A part that carries a drone's batteries and forms the top of its arm frame. Datum: aircraft centre, x to the nose, mm.

- Six arm blocks, at 30° from x and every 60°: four M3 each, 54 across by 20 along the arm, round radius 145. Each block's ring stands up through the part from radius 130 outward, 45 wide.
- M3 pillars: (±76, ±78) and (±66, 0).
- Two packs, 206 × 91, 2.5 kg each, centres y ±65.5; straps 20 wide at x ±42. End stops: M3 clearance at (±109, ±36).
- Power plugs, 13 × 26, pass at (−124, ±22).
- Mast step: three M3 on a 19 circle at 0°, 135°, 225°, and an 11 hole between.

It must lift out through a 325 opening. Each arm brings 43 N m at peak, shared with a plate 51 below. Yearly: 60.

The load is mainly in the plane: 43 N m ÷ 0.051 m = 840 N from each arm, or 210 N a screw. A flat sheet does that best, laser-cut with every opening in one setup, then anodised.

At 1.2 mm a screw bears with 210 ÷ (3 × 1.2) = 58 MPa. Stress gathers beside the six notches for the blocks' rings; I estimate a peak of 134 MPa there, still to be tested. That is why the sheet is 7075-T6 and not a softer grade.

The outline is a hexagon 304 mm across flats, so material reaches out to the arm blocks. A 322 mm circle trims its corners, which lets it pass the 325 mm opening. The notches are 45.5 mm wide, close round the rings.

Eight slots, 24 × 3 mm, take the straps on both sides of each pack. The plug openings have 1.5 mm of room all round. Four 40 mm windows lighten the bays between the arms.

The model, in CadQuery:

```python
"""Battery tray."""

import math
import cadquery as cq

ARMS = range(6)
BEARINGS = [-30 - 60 * k for k in ARMS]
CLEAR_M3 = 3.4
PIN_HOLE = 3.2
SIDES = (1, -1)
PLATE = 1.2
DECK_R = 161
TRAY_FLAT = 152
PILLAR_X = 66
PLATE_WINDOW = 40
PLATE_WINDOW_R = 90
ROOT_R = 145
ROOT_L = 28
ROOT_D = 49
GUARD_T = 1
ROOT_TOP_HOLES = (54, 20)
PACK = (206, 91, 61)
PACK_Y = 65.5
STRAP_X = 42
STRAP_W = 20
STOP, STOP_SCREW_Y = (10, 84, 14), 36
INLET_AT = (-124, 22)
INLET = (13, 26, 20)
LEG_X = 76
BRACKET_Y = 78
STEP_PCD = 19
STEP_HOLE = 11
STEP_ANGLES = (0, 135, 225)


def turned(x, y, degrees):
    a = math.radians(degrees)
    return (x * math.cos(a) - y * math.sin(a), x * math.sin(a) + y * math.cos(a))


def circle(r, angles):
    return [turned(r, 0, a) for a in angles]


def corners(x, y):
    return [(i * x / 2, j * y / 2) for i in SIDES for j in SIDES]


ROOT_TOPS = [turned(ROOT_R + y, x, bearing) for bearing in BEARINGS for x, y in corners(*ROOT_TOP_HOLES)]
PILLARS = [*corners(2 * LEG_X, 2 * BRACKET_Y), *circle(PILLAR_X, (0, 180))]
STOP_SCREWS = corners(PACK[0] + STOP[0] + 2, 2 * STOP_SCREW_Y)
INLETS = [(INLET_AT[0], INLET_AT[1] * side) for side in SIDES]


def frame_plate(flat, root_holes):
    """The tray's outline with six corners, a window in four of the six bays, and holes for the arm blocks and pillars."""
    outline = (
        cq.Workplane("XY")
        .polyline(circle(flat / math.cos(math.pi / 6), BEARINGS))
        .close()
        .extrude(PLATE)
        .intersect(cq.Workplane("XY").circle(DECK_R).extrude(PLATE))
    )
    return (
        outline.faces(">Z")
        .workplane(origin=(0, 0, 0))
        .pushPoints(circle(PLATE_WINDOW_R, (60, 120, 240, 300)))
        .hole(PLATE_WINDOW)
        .pushPoints([*PILLARS, *root_holes])
        .hole(PIN_HOLE)
    )


root_slots = (
    cq.Workplane("XY")
    .polarArray(ROOT_R + ROOT_L / 2, BEARINGS[0], 360, len(ARMS))
    .rect(2 * (ROOT_L + GUARD_T), ROOT_D - 3.5)
    .extrude(PLATE)
    .edges("|Z")
    .fillet(2)
)
inlets = (
    cq.Workplane("XY")
    .pushPoints(INLETS)
    .rect(INLET[0] + 3, INLET[1] + 3)
    .extrude(PLATE)
    .edges("|Z")
    .fillet(3)
)
strap_slots = [slot for side in SIDES for slot in corners(2 * STRAP_X, 2 * PACK_Y + side * (PACK[1] + 3))]

tray = (
    frame_plate(TRAY_FLAT, ROOT_TOPS)
    .cut(root_slots)
    .cut(inlets)
    .faces(">Z")
    .workplane(origin=(0, 0, 0))
    .pushPoints(strap_slots)
    .slot2D(STRAP_W + 4, 3)
    .cutThruAll()
    .pushPoints([*circle(STEP_PCD / 2, STEP_ANGLES), *STOP_SCREWS])
    .hole(CLEAR_M3)
    .pushPoints([(0, 0)])
    .hole(STEP_HOLE)
)

result = tray
```
